- This is the flexible, externally toothed output gear of a 50 to 1 strain wave reducer. All positions are from its input-side end.
- Inside: a flexible ball bearing, 49.07 mm across when round, corners R0.5, from 0.1 to 7.34 mm. It springs the gear 0.5 mm out at two opposite lobes and 0.5 mm in between them, and must go in by hand.
- Outside: a fixed ring with 102 teeth, module 0.5, full from 1 to 9.5 mm. Tips 51.3 mm, roots 52.6 mm across; gaps 0.39 mm wide at the roots and 0.91 mm at the tips, before the tip corners are rounded to R0.35. Its stiff part ends at 7.5 mm.
- Output: a flange with a hollow 14 mm pilot, bolted on by the customer, typically with eight M5 on a 24 mm circle that he drills himself.
- Room: 54 mm bore, 32 mm long.
- Torque: 33 N m continuous, 73 N m at every start, 127 N m rarely. Input 2,000 rpm, so 4,000 flexings a minute, in grease.
- Quantity: 10,000 a year.

Fatigue decides this part. It is a cup in 34CrNiMo6 at 40 HRC, forged, turned thin and hobbed, with the tooth roots shot peened for the 73 N m starts.

The wave imposes a fixed bend, so thin sections are stressed less: 0.51 mm under the teeth, 0.3 mm in the wall, 0.22 mm in the outer diaphragm. The diaphragm thickens toward the boss, where torque acts on a smaller radius. A depth of 26 mm keeps the wall's swing to 1.3 degrees.

Because of that swing the teeth lift less further back. Their flanks fall away by 0.35 degrees both ways from 7 mm behind the mouth, and the tips drop by 0.2 mm from there to 10 mm.

The bore is 49.08 mm, so the bearing slides in by hand. A 0.2 mm lead-in and the bearing's corner catch 0.7 mm, more than the lobe's 0.5. The 32 x 3 mm boss is undrilled and has a 14 H7 bore for the flange's pilot.

The part in CadQuery (millimetres):

```python
"""Flexspline."""

import math
import cadquery as cq

MODULE = 0.5
CUP_TEETH = 100
PRESSURE_ANGLE = 20
SHIFT = 1.35  # leaves a rim of 0.51 under the roots, which carries the tooth loads as well as the wave
THINNING = 0.23  # at the crest; wide gaps let the toothed rim bend
LEAD_TAPER = 0.35  # degrees on each flank of the cup, falling away both ways from the crest
CREST = 7  # from the mouth; behind it the rim has no bearing under it, and its teeth are relieved
OVERRUN = 0.1  # of a cut beyond the metal
BEARING_D = 49.07
CUP_PLAY = 0.01  # round the outer ring: only the sprung wall grips it, so it goes in and out by hand; the seat is ground
CUP_BORE = BEARING_D + CUP_PLAY
CUP_DEPTH = 26
CUP_WALL = 0.3
CUP_D = CUP_BORE + 2 * CUP_WALL
CUP_CORNER = 1.2  # inside radius
CUP_LEAD_IN = 0.2  # with the outer ring's corner it catches 0.7 a side, and the lobes stand 0.5 out
CUP_LEAD_IN_LENGTH = 0.8
CUP_ROOT_D = MODULE * (CUP_TEETH - 2.5 + 2 * SHIFT)
CUP_ROOT_RADIUS = 0.1  # shot peened
CUP_TIP_D = 51.4  # the tips' edges are broken to R0.05 in tumbling
TIP_RELIEF = 0.2  # the tips fall away toward the band's end, where they lift less, so that they enter clear
RELIEF_START = CREST  # up to here the teeth are whole, and bear well beyond the lobe
LIP_D = CUP_ROOT_D - 0.02
BAND_START = 1.2  # the teeth stand from here
BAND_END = 10  # to here
BAND_RUN_OUT = 12.5  # and are gone here
BAND_BLEND = 3
DIAPHRAGM = 0.22
DIAPHRAGM_AT_BOSS = 0.45
DIAPHRAGM_WAIST_D = 41  # where its slope ends
DIAPHRAGM_BLEND = 40
BOSS_D = 32
BOSS_THICKNESS = 3
BOSS_FILLET = 1
BOSS_BORE = 14  # H7 pilot for the output shaft; the boss is sold undrilled, with room for 8 screws M5 on a 24 circle
BOSS_CHAMFER = 0.3
CUP_LENGTH = CUP_DEPTH + BOSS_THICKNESS


def polar(radius, angle):
    return radius * math.cos(angle), radius * math.sin(angle)


def half_tooth(radius, depth):
    """Half the angle that a tooth of the cup takes up at that radius, so far behind the mouth."""
    pressure = math.radians(PRESSURE_ANGLE)
    there = math.acos(MODULE * CUP_TEETH / 2 * math.cos(pressure) / radius)
    taper = 2 * abs(depth - CREST) * math.tan(math.radians(LEAD_TAPER))
    thickness = math.pi / 2 + 2 * SHIFT * math.tan(pressure) - (THINNING + taper) / MODULE
    return thickness / CUP_TEETH + (math.tan(pressure) - pressure) - (math.tan(there) - there)


def cup_gap(depth):
    """One gap of the cup on the X axis, so far behind the mouth: two curved flanks and a root with round corners."""
    top, foot = CUP_TIP_D / 2 + OVERRUN / 2, CUP_ROOT_D / 2
    flank = [polar(r, math.pi / CUP_TEETH - half_tooth(r, depth)) for r in (top, (top + foot) / 2, foot)]
    other = [(x, -y) for x, y in flank]
    gap = (
        cq.Workplane("XY", origin=(0, 0, -depth))
        .moveTo(*flank[0])
        .threePointArc(flank[1], flank[2])
        .threePointArc((foot, 0), other[2])
        .threePointArc(other[1], other[0])
        .close()
    )
    return gap.val().fillet2D(CUP_ROOT_RADIUS, gap.vertices("<X").vals())


def corner(x, y):
    return cq.selectors.NearestToPointSelector((x, y, 0))


bore, wall, tip, boss, hole = CUP_BORE / 2, CUP_D / 2, CUP_TIP_D / 2, BOSS_D / 2, BOSS_BORE / 2
floor, heel, neck, waist = -CUP_DEPTH, -CUP_DEPTH - DIAPHRAGM, -CUP_DEPTH - DIAPHRAGM_AT_BOSS, DIAPHRAGM_WAIST_D / 2
sections = [cup_gap(depth) for depth in (0, CREST, BAND_RUN_OUT)]

outline = [
    (bore + CUP_LEAD_IN, 0), (bore, -CUP_LEAD_IN_LENGTH), (bore, floor), (hole, floor), (hole, -CUP_LENGTH), (boss, -CUP_LENGTH),
    (boss, neck), (waist, heel), (wall, heel), (wall, -BAND_RUN_OUT),
    (tip - TIP_RELIEF, -BAND_END), (tip, -RELIEF_START), (tip, -BAND_START), (LIP_D / 2, 0),
]
section = (
    cq.Sketch()
    .polygon(outline + outline[:1])
    .vertices(corner(bore, floor)).fillet(CUP_CORNER).reset()
    .vertices(corner(wall, heel)).fillet(CUP_CORNER + CUP_WALL).reset()
    .vertices(corner(waist, heel)).fillet(DIAPHRAGM_BLEND).reset()
    .vertices(corner(boss, neck)).fillet(BOSS_FILLET).reset()
    .vertices(corner(wall, -BAND_RUN_OUT)).fillet(BAND_BLEND).reset()
    .vertices(corner(hole, floor)).chamfer(BOSS_CHAMFER).reset()
    .vertices(corner(hole, -CUP_LENGTH)).chamfer(BOSS_CHAMFER).reset()
    .vertices(corner(boss, -CUP_LENGTH)).chamfer(BOSS_CHAMFER).reset()
)

gap = cq.Solid.makeLoft(sections, True)
gaps = cq.Workplane("XY").polarArray(0, 180 / CUP_TEETH, 360, CUP_TEETH).eachpoint(gap)
cup = cq.Workplane("XZ").placeSketch(section).revolve(360, (0, 0, 0), (0, 1, 0)).cut(gaps)

result = cup
```
